Heights are from the underside of the base.

- Job: the body of a camping pot. It heats water on a stove or in embers, is drunk from, and carries a bottle.
- Bottle: needs a clear bore of 88 to 89 mm, straight from the rim to 10 mm above the base.
- Lid: a loose dish, 88.3 mm in diameter, hangs 8 mm into the mouth. Its flange, 97 mm across, rests on the rim.
- Hinge bracket: curved to a 45 mm radius, fixed to the outside between 86.3 and 141.3 mm, 45 mm wide. It pulls outward at its top with up to 16 N.
- Folded handles lie on the wall up to 146.2 mm.
- Marks: 500 to 900 ml by hundreds, and 16, 20, 25 and 30 fl oz, on the side away from the bracket.
- 900 ml at 100 °C must stay below the lid.
- Height at most 179 mm, mass at most 290 g.
- 50,000 a year.

The bottle and the lid settle the bore at 88.8 mm, which leaves the lid 0.5 mm of play. In that bore 900 ml stands 146.2 mm up. Heating adds about 36 ml, or 5.8 mm, so the surface reaches 152 mm. With the lid's underside at 154 mm, the rim comes to 162 mm.

Embers rule out aluminium and coatings, so I use 304 stainless. At 0.61 mm the cup weighs about 255 g; at 0.76 mm it would be near 320 g, over the limit.

It is deep-drawn in several steps, with an outer base radius of 6 mm. The rim curls outward through 310° into a 3.8 mm bead, which hides the cut edge from the lips and keeps the bore clear. The ticks are embossed outward by 0.3 mm for the same clearance, and show on both sides. The wall under the bracket stays plain, so the bracket can be spot-welded without holes.

The model, in CadQuery:

```python
"""Cup."""

import math

import cadquery as cq

SHEET = 0.61  # 24 gauge
BORE_R, CUP_H, BASE_R = 44.4, 162, 6  # the bore takes the bottle; 900 ml stay below the lid's floor at 100 C
BEAD_D = 3.8
BEAD_CURL = 310  # degrees: a hollow bead with its cut edge tucked under
TICKS_ML, TICKS_OZ, ML_PER_OZ = (500, 600, 700, 800, 900), (16, 20, 25, 30), 29.57
TICK_L, TICK_NOSE, SCALE_ANGLE = 6, 1, 7  # length and radius of the embossing ribs, degrees to each scale
TICK_H = 0.3


def level(ml):
    """Height of the water at that volume, with what the round base corner takes away."""
    corner = (1 - math.pi / 4) * (BASE_R - SHEET) ** 2 * 2 * math.pi * BORE_R
    return SHEET + (1000 * ml + corner) / (math.pi * BORE_R**2)


def cup_shell(curl=BEAD_CURL):
    """The wall, with its rim curled so many degrees."""
    bead_r = BEAD_D / 2
    bead_z = CUP_H - bead_r
    inner_r = BASE_R - SHEET

    def on_bead(radius, turned):
        angle = math.radians(180 - turned)
        return (BORE_R + bead_r + radius * math.cos(angle), bead_z + radius * math.sin(angle))

    return (
        cq.Workplane("XZ")
        .lineTo(BORE_R + SHEET - BASE_R, 0)
        .tangentArcPoint((BASE_R, BASE_R))
        .lineTo(BORE_R + SHEET, bead_z)
        .threePointArc(on_bead(bead_r - SHEET, curl / 2), on_bead(bead_r - SHEET, curl))
        .lineTo(*on_bead(bead_r, curl))
        .threePointArc(on_bead(bead_r, curl / 2), (BORE_R, bead_z))
        .lineTo(BORE_R, BASE_R)
        .tangentArcPoint((-inner_r, -inner_r))
        .lineTo(0, SHEET)
        .close()
        .revolve(360, (0, 0, 0), (0, 1, 0))
    )


def tick_ribs(lift=0):
    """The ribs that press the ticks into the wall, grown by lift."""
    r = TICK_NOSE + lift
    end = TICK_L / 2
    d = r * math.sqrt(0.5)
    # drawn on the side towards the cup's axis, which keeps the seam out of the wall
    rib = (
        cq.Workplane("XY")
        .moveTo(end + r, 0)
        .threePointArc((end + d, -d), (end, -r))
        .lineTo(-end, -r)
        .threePointArc((-end - d, -d), (-end - r, 0))
        .close()
        .revolve(360, (0, 0, 0), (-1, 0, 0))
    )
    marks = [(SCALE_ANGLE, ml) for ml in TICKS_ML] + [(-SCALE_ANGLE, oz * ML_PER_OZ) for oz in TICKS_OZ]
    return [
        rib.translate((0, BORE_R + TICK_H - TICK_NOSE, level(ml))).rotate((0, 0, 0), (0, 0, 1), angle)
        for angle, ml in marks
    ]


cup = cup_shell()
core = cq.Workplane("XY").cylinder(2 * CUP_H, BORE_R + SHEET / 2)
for rib in tick_ribs(SHEET):
    cup = cup.union(rib.cut(core))
for rib in tick_ribs():
    cup = cup.cut(rib)

result = cup
```
